The cap closes the front of a water-filled motor's rotor and joins shaft, magnet ring and propeller. Depths are from its front face.

- Shaft: 3.99 mm, end flush with the face, collar at depth 5.5.
- Steel ring: 28 mm outside, 26 mm bore, starting at depth 4.5.
- Fourteen magnets, 4.2 mm wide, between radii 11.5 and 12.95, starting at depth 8. They need even spacing while their glue sets.
- Fixed stator: 22.3 mm across, starting at depth 5.35, with a 10.1 mm hole in its middle.
- Propeller: two M2.5 screws 19 mm apart, reaching depth 3.95. Four pegs, 3.8 mm across and 1.3 mm long, stand at radius 9.4, at 50°, 130°, 230° and 310° from the screws' line. The hub, 28.2 mm inside, has water channels at those angles.
- Loads: 0.32 N m, 33 N either way.
- Water and sand must pass outward. The rotor needs balance. Keep it under 12 g.
- 6,000 a year.

Everything that turns is centred by this piece, so its spigot and shaft bore are turned in one chucking. Aluminium 6061-T6 keeps it near 8 g, and anodising protects it.

The plate is 4.5 mm thick, which holds the screws' full reach. A 26.03 mm spigot takes the ring as a press fit, with a shallow groove for bonding epoxy. Beyond it stand fingers 4 mm high with 4.3 mm gaps, which pilot the ring and space the magnets. The spigot's end stops them at depth 8.

The shaft is pressed into a 3.97 mm bore until its collar meets a small boss, which fits inside the stator's hole. A set screw from the rim backs up the press against astern thrust, and a blind hole opposite balances it.

Four 4 mm holes do two jobs: they take the pegs, and 2.7 mm holes drilled in from the rim meet them, so that water is flung out into the hub's channels.

CAD program (CadQuery, mm):

```python
"""Rotor cap. Its front face is z = 0. Fingers on the spigot pilot the ring and space the magnets; the shaft's collar stops on the boss."""

import math

import cadquery as cq

screw_spacing = 19
screw_d = 2.5
motor_d = 28
shaft_d = 4
lead_in = 0.3
ring_bore = 26
poles = 14
magnet_width = 4.2
magnet_bore = 23
lock_groove_start, lock_groove_width, lock_groove_depth = 1.3, 0.8, 0.2
cap_plate, cap_edge = 4.5, 0.5
cap_bore = shaft_d - 0.03
spigot_d, spigot_length = ring_bore + 0.03, 3.5  # the ring's plating makes it 0.05 tight
finger_d, finger_height, finger_gap = ring_bore - 0.1, 4, magnet_width + 0.1
boss_d, boss_height = 7.5, 1
flood_angles, flood_hole_d, flood_hole_r = (50, 130, 230, 310), 4, 9.4
vent_d, vent_depth = 2.7, 4
grub_d = 2.5
grub_angle = 90
grub_access_d, grub_access_depth = 2.7, 7
balance_depth = 5  # a blind hole opposite the set screw's balances it


def polar(r, angle, z=0):
    return (r * math.cos(math.radians(angle)), r * math.sin(math.radians(angle)), z)


def section(*points):
    """Half section (radius, z) of a round piece, for revolving."""
    return cq.Workplane("XZ").polyline(points).close()


def on_cap_rim(angle):
    """Where a radial hole enters the cap; z points outward."""
    return cq.Workplane(cq.Plane(polar(motor_d / 2, angle, -cap_plate / 2), (0, 0, 1), polar(1, angle)))


r, bore, gap = motor_d / 2, cap_bore / 2, finger_gap / 2
boss_z, spigot_z = -cap_plate - boss_height, -cap_plate - spigot_length
finger_z = spigot_z - finger_height
part = section(
    (bore, 0), (r - cap_edge, 0), (r, -cap_edge), (r, -cap_plate), (spigot_d / 2, -cap_plate), (spigot_d / 2, spigot_z + lead_in),
    (finger_d / 2, spigot_z), (finger_d / 2, finger_z + lead_in), (finger_d / 2 - lead_in, finger_z), (magnet_bore / 2, finger_z),
    (magnet_bore / 2, -cap_plate), (boss_d / 2, -cap_plate), (boss_d / 2, boss_z), (bore + lead_in, boss_z), (bore, boss_z + lead_in),
).revolve(360, (0, 0, 0), (0, 1, 0))

# a notch for each magnet, with a lead-in on both sides
flank = [(gap, spigot_z), (gap, finger_z + lead_in), (gap + lead_in, finger_z)]
notch = (
    cq.Workplane("YZ", origin=(r, 0, 0))
    .polyline([(-y, z) for y, z in flank] + flank[::-1])
    .close()
    .extrude(magnet_bore / 2 - r - 1)
)
for i in range(poles):
    part = part.cut(notch.rotate((0, 0, 0), (0, 0, 1), i * 360 / poles))

part = (
    part.copyWorkplane(cq.Workplane("XY"))
    .pushPoints([(-screw_spacing / 2, 0), (screw_spacing / 2, 0)])
    .hole(screw_d, cap_plate)
    .copyWorkplane(cq.Workplane("XY"))
    .pushPoints([polar(flood_hole_r, angle) for angle in flood_angles])
    .cskHole(flood_hole_d, flood_hole_d + 2 * lead_in, 90, cap_plate)
)
for angle in flood_angles:
    part = part.cut(on_cap_rim(angle).circle(vent_d / 2).extrude(-vent_depth))
part = (
    part.cut(on_cap_rim(grub_angle).circle(grub_d / 2).extrude(-r))
    .cut(on_cap_rim(grub_angle).circle(grub_access_d / 2).extrude(-grub_access_depth))
    .cut(on_cap_rim(grub_angle + 180).circle(grub_access_d / 2).extrude(-balance_depth))
)

lock_groove = (
    cq.Workplane("XY", origin=(0, 0, -cap_plate - lock_groove_start))
    .circle(r)
    .circle(spigot_d / 2 - lock_groove_depth)
    .extrude(-lock_groove_width)
)
result = part.cut(lock_groove)
```
